One of the two gripper levers in a small robot hand has no servo under it. It needs a support that guides its pivot and holds it level with its toothed partner. Heights are from the top of the palm plate.

- Palm plate: 2 mm thick, with a 6 mm hole at the pivot.
- Pivot: a fixed screw with a 3.97 mm shoulder, which must slide in freely and stand square.
- Lever: 2 mm thick and 30 mm long, with a 4 mm hole. Its underside runs at +4.5 mm, on a 0.5 mm plastic washer. A wave spring washer under the pivot's nut presses it down with 15 N.
- Two screw heads on the palm, 5.6 mm across, have their centres 11 mm from the pivot.
- The lever's end must not rock up and down. A finger there carries 2.5 N.
- Dry indoor use, 2,000 a year.

On its own hole the lever would rock: 0.03 mm of play over 2 mm of thickness becomes 0.45 mm at 30 mm. It therefore needs a broad, square face under it, and I turn a flanged bush from 6061 bar.

The head is 14 mm across, which leaves 1.2 mm to the nearest screw heads. It is 4 mm high, so with the washer the lever runs at 4.5 mm. Inside its chamfer the face reaches 6.8 mm from the pivot. If the finger's 2.5 N pushes the lever's end up, it tips about the far edge with 2.5 × 36.8 = 92 N mm; the spring holds with 15 × 6.8 = 102 N mm, so the lever stays flat.

A 6.03 mm shank presses into the palm's 6 mm hole and ends flush below, so the pivot is guided over 5.6 mm of length, between the bore's chamfers, instead of the plate's 2. Pressing closes the bore slightly, so I ream it to 4.03 mm first, and the shoulder still slides afterwards. Chamfers of 0.2 mm lead in the shank and the screw.

The part in CadQuery (millimetres):

```python
"""Crank seat. The head's upper face is on z = 0, so the top of the palm plate is at z = -4."""

import cadquery as cq

SHEET = 2
PIVOT_HOLE = 4
FINGER_T = 6
BUSH_HOLE, BUSH_PRESS, BUSH_CHAMFER = 6, 0.03, 0.2
BUSH_BORE = PIVOT_HOLE + BUSH_PRESS  # reamed over size, as the bore closes when the bush is pressed in
CRANK_SEAT_D = 14
diameter = CRANK_SEAT_D

bush = (
    cq.Workplane("XY")
    .circle(diameter / 2)
    .extrude(-(FINGER_T - SHEET))
    .edges("%CIRCLE")
    .chamfer(BUSH_CHAMFER)
    .faces("<Z")
    .workplane()
    .circle((BUSH_HOLE + BUSH_PRESS) / 2)
    .extrude(SHEET)
    .faces("<Z")
    .edges()
    .chamfer(BUSH_CHAMFER)
)
bush = (
    bush.faces(">Z")
    .workplane()
    .hole(BUSH_BORE)
    .edges("%CIRCLE")
    .edges(cq.selectors.RadiusNthSelector(0))
    .chamfer(BUSH_CHAMFER)
)

result = bush
```
